This plate closes a robot joint's motor, holds the rotor's fixed bearing and carries the brake. z = 0 lies on the motor body's end; positive is away from the motor.

- **Motor body:** bore 85.05; six M4 screws on radius 46.5, first at 30°.
- **Winding:** ends at z = −4, 64 to 82.6 across. The rotor ends at z = −8.
- **Bearing:** 25 × 37 × 7, z = −3.5 to 3.5, on a shaft with a 28 mm shoulder.
- **Brake:** 64 across, sits at z = 3.5 and presses on the bearing's outer ring; three M3 screws on radius 27.5 at 30°, 150°, 270°, reaching 5 mm past its face.
- Three M3 studs pass at radius 46 (70°, 190°, 310°) and a 4 mm dowel at radius 46.5 (50°).
- Motor leads, 5.5 and 1 mm, with plugs already on, leave at 120°, radius 35.5.

The smallest housing bore is 102. The brake holds 2.5 N m. Make 1,500 a year.

The bearing is 7 mm wide, but the plate needn't be. It is 3.5 mm thick, and only a 43 mm boss reaches inward, inside the winding's 64 mm opening. The boss ends at z = −5, which is 3 mm from the rotor.

A shoulder in the boss, with a 33.5 mm opening, stops the bearing's outer ring on one side, and the brake's face stops it on the other. The rotor is thus held both ways without a separate cover.

A spigot 84.99 mm across and 2.5 mm deep centres the plate with 0.06 mm of play. It stays 1.5 mm off the winding, and it thickens the metal to 6 mm where the brake screws need thread.

The thicker lead carries a plug that no closed hole of this width would pass. The slot at 120° is therefore 8 mm wide and open at the rim, and the leads go in sideways.

All seats are round, so it is turned from 6061-T6, then drilled and tapped, and the slot is milled. At 101 mm across it clears the smallest housing.

The part in FreeCAD (millimetres):

```python
"""Large bearing plate. Holds the rotor both ways: the rear bearing lies between its shoulder and the brake. The motor's leads go into its slot from the side, plugs and all."""

import math
import FreeCAD as App
import Part
from FreeCAD import Vector

GLUE = 0.05
BEARING_PLAY = 0.01
PLATE_PILOT = 2.5
PLATE_PLAY = 0.06  # of the plate's spigot in the motor body's bore, on the diameter; both are turned
CLEARANCE = {2.5: 2.9, 3: 3.4, 4: 4.5, 5: 5.5, 6: 6.6, 8: 9}
PILLAR_ANGLES = (60, 180, 300)
BRAKE_SCREW_ANGLES = (30, 150, 270)
MOTOR_LEAD_ANGLE = 120
CARRIER_DOWEL = 4

plate_d, stator_d = 101, 85
bearing_d, bearing_w = 37, 7
keeper_bore, web = 33.5, 1.5
plate_t, plate_boss_d = 3.5, 43
tie, tie_r = 4, 46.5
carrier_pillar_r, pillar_shift = 46, 10
lead_r, lead_slot = 35.5, 8
brake_screw, brake_screw_r = 3, 27.5


def chamfered(points):
    corners = []
    for before, (r, z, *size), after in zip([points[-1], *points], points, [*points[1:], points[0]]):
        for other in (before, after) if size else ():
            share = size[0] / math.hypot(other[0] - r, other[1] - z)
            corners.append((r + (other[0] - r) * share, z + (other[1] - z) * share))
        if not size:
            corners.append((r, z))
    return corners


def turned(points):
    """A revolve about z of (radius, z) corners; a third number chamfers that corner."""
    corners = [Vector(r, 0, z) for r, z in chamfered(points)]
    face = Part.Face(Part.makePolygon(corners + corners[:1]))
    return face.revolve(Vector(0, 0, 0), Vector(0, 0, 1), 360)


def through_holes(d, r, angles):
    hole = Part.makeCylinder(d / 2, 2 * bearing_w, Vector(r, 0, -bearing_w))
    return [hole.rotated(Vector(0, 0, 0), Vector(0, 0, 1), a) for a in angles]


def spaced(count):
    return [(n + 0.5) * 360 / count for n in range(count)]


def carrier_pillars():
    """Where the three M3 studs pass."""
    return through_holes(CLEARANCE[3], carrier_pillar_r, [angle + pillar_shift for angle in PILLAR_ANGLES])


def carrier_dowel():
    return through_holes(CLEARANCE[CARRIER_DOWEL], tie_r, [PILLAR_ANGLES[0] - pillar_shift])


def lead_opening():
    inner, outer, half = lead_r, plate_d / 2, lead_slot / 2
    z = -bearing_w
    wire = Part.Wire([
        Part.LineSegment(Vector(inner, -half, z), Vector(outer, -half, z)).toShape(),
        Part.Arc(Vector(outer, -half, z), Vector(outer + half, 0, z), Vector(outer, half, z)).toShape(),
        Part.LineSegment(Vector(outer, half, z), Vector(inner, half, z)).toShape(),
        Part.Arc(Vector(inner, half, z), Vector(inner - half, 0, z), Vector(inner, -half, z)).toShape(),
    ])
    slot = Part.Face(wire).extrude(Vector(0, 0, 2 * bearing_w))
    return slot.rotated(Vector(0, 0, 0), Vector(0, 0, 1), MOTOR_LEAD_ANGLE)


# z = 0 on the motor body's end.
pilot_r = (stator_d + GLUE - PLATE_PLAY) / 2
seat_r = (bearing_d + BEARING_PLAY) / 2
floor = plate_t - bearing_w
plate = turned([
    (keeper_bore / 2, floor - web),
    (plate_boss_d / 2, floor - web, 0.3),
    (plate_boss_d / 2, -PLATE_PILOT),
    (pilot_r, -PLATE_PILOT, 0.4),
    (pilot_r, 0),
    (plate_d / 2, 0, 0.3),
    (plate_d / 2, plate_t, 0.3),
    (seat_r, plate_t, 0.3),
    (seat_r, floor),
    (keeper_bore / 2, floor),
])

holes = through_holes(CLEARANCE[tie], tie_r, spaced(6))
holes += carrier_pillars()
holes += through_holes(brake_screw, brake_screw_r, BRAKE_SCREW_ANGLES)
holes += carrier_dowel()
plate = plate.cut(holes)
plate = plate.cut(lead_opening())

result = plate
Part.show(result)
```
